At the end of each jaw of a sheet gripper, a holder carries two screw-in gripping tips. Distances are from the sheet's middle plane, outward.

1. Jaw arm: a tongue 12 mm wide with a round end, its seat facing the sheet at 17.7 mm. An M8 thread is in the centre of the round end.
2. Tips: M8, 16 mm to each side of that centre, in line across the tongue. Each has a 12 mm hexagon head, 8.2 mm long with its teeth, on the sheet's side. The teeth are set anywhere from -1.2 to 1.5 mm.
3. Lock nuts, 13 mm across flats, sit on the outside and are tightened with a socket.
4. Each tip is pushed outward with 375 N at worst.
5. The holder must not turn on the arm. Blanks may brush its inner face.
6. Two per gripper, 2,000 a year.

Both M8 threads are used at every change of sheet, so the holder is steel: C45, milled from two sides and blackened.

The inner face lies at 9.7 mm, where a tip's head just touches it at the outermost setting. The holder is 11.3 mm thick, which gives the tips a long thread. A pocket 12.1 mm wide and 3.3 mm deep fits over the tongue and stops it turning. The grip presses the holder onto its seat, so the screw only keeps it there.

That screw is a countersunk M8 from the inside, with its head below the face so that blanks slide past. Its 18.4 mm countersink sets the middle's width of 20.6 mm. The two outer lobes are 16 mm across, enough for the nuts' corners. The tongue stands midway between the nuts, which leaves a socket room on both.

The part in CadQuery (millimetres):

```python
"""Tip holder. z runs outward from the inner face, which lies 9.7 from the sheet's middle plane; y runs across the tongue, from tip to tip.

TONGUE_SEAT_Y counts from the sheet's middle plane, with outward as minus.
"""

import math

import cadquery as cq

EDGE = 0.4
TONGUE_W = 12
TONGUE_SEAT_Y = -17.7
HOLDER_Y, HOLDER_T, LOBE_R, MIDDLE_R, WAIST_R, TIP_Z = 9.7, 11.3, 8, 10.3, 4, 16
HOLDER_POCKET_W, HOLDER_POCKET_L = TONGUE_W + 0.1, HOLDER_Y + HOLDER_T + TONGUE_SEAT_Y
HOLDER_SCREW_D = 8.4
HOLDER_SINK_D = 18.4
TIP_D = 8


def holder_outline():
    # centre of the waist arc, tangent to the middle and to the lobe
    middle_reach, lobe_reach = MIDDLE_R + WAIST_R, LOBE_R + WAIST_R
    waist_y = (TIP_Z**2 + middle_reach**2 - lobe_reach**2) / (2 * TIP_Z)
    waist_x = math.sqrt(middle_reach**2 - waist_y**2)
    neck_x = waist_x - WAIST_R

    # where the waist arc meets the middle and the lobe
    mx, my = waist_x * MIDDLE_R / middle_reach, waist_y * MIDDLE_R / middle_reach
    lx = waist_x * LOBE_R / lobe_reach
    ly = TIP_Z + (waist_y - TIP_Z) * LOBE_R / lobe_reach

    return (
        cq.Workplane("XY")
        .moveTo(mx, -my)
        .threePointArc((MIDDLE_R, 0), (mx, my))
        .threePointArc((neck_x, waist_y), (lx, ly))
        .threePointArc((0, TIP_Z + LOBE_R), (-lx, ly))
        .threePointArc((-neck_x, waist_y), (-mx, my))
        .threePointArc((-MIDDLE_R, 0), (-mx, -my))
        .threePointArc((-neck_x, -waist_y), (-lx, -ly))
        .threePointArc((0, -TIP_Z - LOBE_R), (lx, -ly))
        .threePointArc((neck_x, -waist_y), (mx, -my))
        .close()
    )


pocket = (
    cq.Workplane("XY", origin=(MIDDLE_R, 0, HOLDER_T))
    .slot2D(2 * MIDDLE_R + HOLDER_POCKET_W, HOLDER_POCKET_W)
    .extrude(-HOLDER_POCKET_L)
)

holder = (
    holder_outline()
    .extrude(HOLDER_T)
    .cut(pocket)
    .faces("<Z or >Z")
    .edges()
    .chamfer(EDGE)
    .faces("<Z")
    .workplane(origin=(0, 0, 0))
    .pushPoints([(0, TIP_Z), (0, -TIP_Z)])
    .hole(TIP_D)
    .faces("<Z")
    .workplane(origin=(0, 0, 0))
    .cskHole(HOLDER_SCREW_D, HOLDER_SINK_D, 90)
)

result = holder
```
